- Lets an M16 screw clamp a hollow deck beam to the head of a rock breaker without crushing the beam.
- Beam: rectangular section, 50 wide in the screw's direction, 100 high, with 4 mm walls. The hole through both walls is cut to suit, and its centre is at mid-height.
- Screw side: a lock washer, 17 bore and 25.4 outside.
- Head side: shims, 17 bore and 40 outside, lie flat against the beam.
- Clamping force: 60 kN.
- Vibration from the hammer; outdoors.
- 160 a year.

Sixty kilonewtons would fold the beam's 4 mm walls inward, so the force has to pass through a solid tube from washer to shims. The sleeve is exactly as long as the beam is wide, 50, and its ends finish flush.

The bore is 17.5, the normal clearance for M16. The outside is 27.8, a little more than the washer, so the washer's rim stays on the sleeve. With 1 mm chamfers inside and out, 208 mm² is left under the washer, and the clamp presses there with 288 MPa. That is why I use S355 and not mild steel.

It is turned and drilled from bar, then welded into both walls. The outer chamfer helps it through the second wall, and then takes the weld. Each weld is dressed flat with the beam, or its bead would hold the shims and the washer off the sleeve. The inner chamfer guides the screw.

The model, in build123d:

```python
"""Deck sleeve. Welded through both walls of a beam."""

from build123d import *

LEAD_IN = 1
CLEAR = {6: 6.6, 8: 9, 12: 13.5, 16: 17.5, 20: 22, 24: 26}  # ISO 273 clearance holes
BEAM_W = 50
DECK_SLEEVE = 27.8
LOW = (Align.CENTER, Align.CENTER, Align.MIN)
outside = DECK_SLEEVE
bore = CLEAR[16]
length = BEAM_W
bevels = (LEAD_IN, LEAD_IN)

with BuildPart() as piece:
    Cylinder(outside / 2, length, align=LOW)
    for end, bevel in zip((0, -1), bevels):
        chamfer(piece.edges().filter_by(GeomType.CIRCLE).sort_by(Axis.Z)[end], bevel)
    Hole(bore / 2)
    chamfer(piece.edges().filter_by(GeomType.CIRCLE).group_by(SortBy.RADIUS)[0], LEAD_IN)

result = piece.part
```
